Bath water must not creep under the flange of a waste fitting. This part seals there and also keeps the fitting in the middle of its hole. Heights are from the bath's top face.

- Fitting: a 49 mm shank under a flat flange 68 mm across.
- Bath: a 52 mm hole. An overflow channel opens into it from 8 mm below the top face and must stay clear.
- The part should stay on the shank by itself while the fitting is lowered in.
- It is clamped by a hand-tightened collar below, and a bather may add 1,000 N through the flange.
- It should not show beyond the flange.
- Hot water, soap and bath cleaners.
- One per fitting, 50,000 a year.

It is an EPDM ring, compression moulded, since it is stepped and can't be cut from sheet. The bore is 48 mm, so it stretches by 2% onto the shank and stays there.

The flat part is 2 mm thick and 62 mm across, 3 mm inside the flange's edge and out of sight. It bears on about 5 mm of bath round the hole. The bather's 1,000 N on that area, 895 mm², is 1.1 MPa.

Below it a step reaches 3 mm into the hole, well short of the overflow channel at 8 mm. Its wall is 1.9 mm thick at the top, in a gap of 1.5 mm, so it fills the gap and centres the shank. Toward the bottom it thins to 1.6 mm, which helps it in. The mould parts at the flat upper face.

The part in CadQuery (millimetres):

```python
"""Upper seal. From the underside of the flange; the step centres the waste in the bath's hole."""

import cadquery as cq

SHANK_R = 24.5
UPPER_SEAL_R, UPPER_SEAL_T, UPPER_STEP_R, UPPER_STEP_H, UPPER_STRETCH = 31, 2, 25.9, 3, 0.5

low = -UPPER_SEAL_T - UPPER_STEP_H

result = (
    cq.Workplane("XZ")
    .polyline([
        (SHANK_R - UPPER_STRETCH, low),
        (UPPER_STEP_R - 0.3, low),
        (UPPER_STEP_R, -UPPER_SEAL_T),
        (UPPER_SEAL_R, -UPPER_SEAL_T),
        (UPPER_SEAL_R, 0),
        (SHANK_R - UPPER_STRETCH, 0),
    ])
    .close()
    .revolve(360, (0, 0, 0), (0, 1, 0))
    # the corner between the step and the seal's underside
    .edges(cq.selectors.RadiusNthSelector(2))
    .fillet(0.5)
)
```
